This is the back of a hanging spring balance for damp barns; 50,000 a year. Datum: middle of the scale plate's front face, x across, y backwards, z up.

- The plate, 0.8 mm thick, closes the front. Its 2.5 mm rivets, with tails rolled to 3.6 mm, stand at (x, z) = (17.5, 67.5), (−17.5, 19), (17.5, −20.5) and (−17.5, −71.5).
- A 23 mm spring stretches along x = 0, y = 15 and needs 1 mm clear all round.
- On that axis a lug, 2.5 by 16.5 mm, passes out of the top. The housing rests on its shoulders at z = 80.2.
- A 2 mm strip, from y = 1.2 to 20.2, slides out of the bottom, with a pointer leg 4.6 mm wide reaching back to y = 3.7.
- In overload the strip's shoulder, y = 20.2 to 23, must land at z = −81.2, with 230 N.
- A tool must back the strip from behind at z = 11.
- Nothing beyond y = 31.5.

The overload enters at the bottom and leaves at the top, so both end walls should be one piece with the sides. I draw the housing from 0.8 mm DC01 as a flanged trough, which 50,000 a year pays for. It is slightly deeper than wide, so it takes three draws; then it is trimmed, pierced and painted black.

The spring and its clearance need 25 mm inside. That makes the trough 26.6 mm wide, with a half-round back that follows the coil and ends at y = 28.3. The flange is 44 mm wide, and its flat starts at x = 15.3, so the rolled rivet tails clear the root radius by 0.4 mm.

The top hole gives the lug 0.15 mm all round. The bottom slit is 2.6 mm wide for the strip and 5.8 mm at the front for the pointer's leg. It ends at y = 20.6, which leaves 2.4 mm of wall under the strip's shoulder. A 6 mm hole in the back lets the tool in at z = 11.

The model, in CadQuery:

```python
"""Housing."""

import cadquery as cq

plate_w = 45
plate_t = 0.8
crest_z = 84
rivet_x = 17.5
rivets = [(rivet_x, 67.5), (-rivet_x, 19), (rivet_x, -20.5), (-rivet_x, -71.5)]
rivet_hole = 2.7
wire_d = 3
coil_r = 10
coil_play = 1
pointer_y, pointer_t, pointer_r = -0.5, 1, 1
stem_w = 4.6
tang_z = 11
jog = 1.2
leg_back = pointer_y + 2 * pointer_r + pointer_t
foot_back = leg_back + jog
case_t, case_top, case_bottom, end_r = 0.8, 81, -82, 4
case_r = coil_r + wire_d / 2 + coil_play + case_t
axis_y = leg_back + coil_play + wire_d / 2 + coil_r
flange_w, flange_l, flange_lip, root_r = 44, 149, 1.5, 2
slit_play, lug_play = 0.3, 0.15  # the bottom wall is slit from the flange; the top wall has a hole for the lug
anvil_hole = 6  # the tool backs the strip through it while the pointer's leg is staked to the strip
runner_t = 2
lug_t = 2.5
neck_r = 1.2
play = 0.4
bar_w = 19
lug_eye_d = 16.5
bar_back = plate_t + play + bar_w


def trough(inset):
    """All that lies before the housing's outer face (inset 0) or its inner face (inset case_t)."""
    r = case_r - inset
    front = plate_t + case_t - inset
    slab = cq.Workplane("XY", origin=(0, front - case_r, 0)).box(
        2.5 * plate_w, case_r, 3 * crest_z, centered=(True, False, True)
    )
    return (
        cq.Workplane("XY", origin=(0, 0, case_bottom + inset))
        .moveTo(-r, 0)
        .lineTo(-r, axis_y)
        .threePointArc((0, axis_y + r), (r, axis_y))
        .lineTo(r, 0)
        .close()
        .extrude(case_top - case_bottom - 2 * inset)
        .edges("(<Z or >Z) and (not <Y)")
        .fillet(end_r - inset)
        .union(slab)
        .faces("|Y")
        .faces(">Y")
        .edges()
        .filter(lambda e: abs(e.Center().x) < plate_w and abs(e.Center().z) < crest_z)
        .fillet(root_r + inset)
    )


def bottom_slit():
    """For the strip; at the flange it widens for the pointer's leg."""
    base = cq.Workplane("XY", origin=(0, 0, case_bottom))
    bar = base.box(runner_t + 2 * slit_play, bar_back + play, 2 * end_r, centered=(True, False, True))
    leg = base.box(stem_w + 4 * slit_play, foot_back + 2 * play, 2 * end_r, centered=(True, False, True))
    return bar.union(leg)


def lug_opening():
    return cq.Workplane("XY", origin=(0, axis_y, case_top)).box(
        lug_t + 2 * lug_play, lug_eye_d + 2 * lug_play, 2 * end_r
    )


flange = (
    cq.Workplane("XZ")
    .rect(flange_w, flange_l)
    .extrude(-3 * case_r)
    .union(
        cq.Workplane("XZ")
        .center(0, (case_top + case_bottom) / 2)
        .rect(2 * (case_r + flange_lip), case_top - case_bottom + 2 * flange_lip)
        .extrude(-3 * case_r)
    )
    .edges("|Y and (<Z or >Z)")
    .fillet(end_r + flange_lip)
    .edges("|Y and >X")
    .fillet(end_r)
    .edges("|Y")
    .filter(lambda e: abs(abs(e.Center().z) - flange_l / 2) < 1e-3 and abs(e.Center().x) < rivet_x)
    .fillet(neck_r)
    .cut(cq.Workplane("XZ").pushPoints(rivets).circle(rivet_hole / 2).extrude(-3 * case_r))
)

anvil_opening = (
    cq.Workplane("XZ", origin=(0, axis_y, tang_z)).circle(anvil_hole / 2).extrude(-2 * case_r)
)

housing = (
    trough(0)
    .cut(trough(case_t))
    .intersect(flange)
    .cut(bottom_slit())
    .cut(lug_opening())
    .cut(anvil_opening)
)

result = housing
```
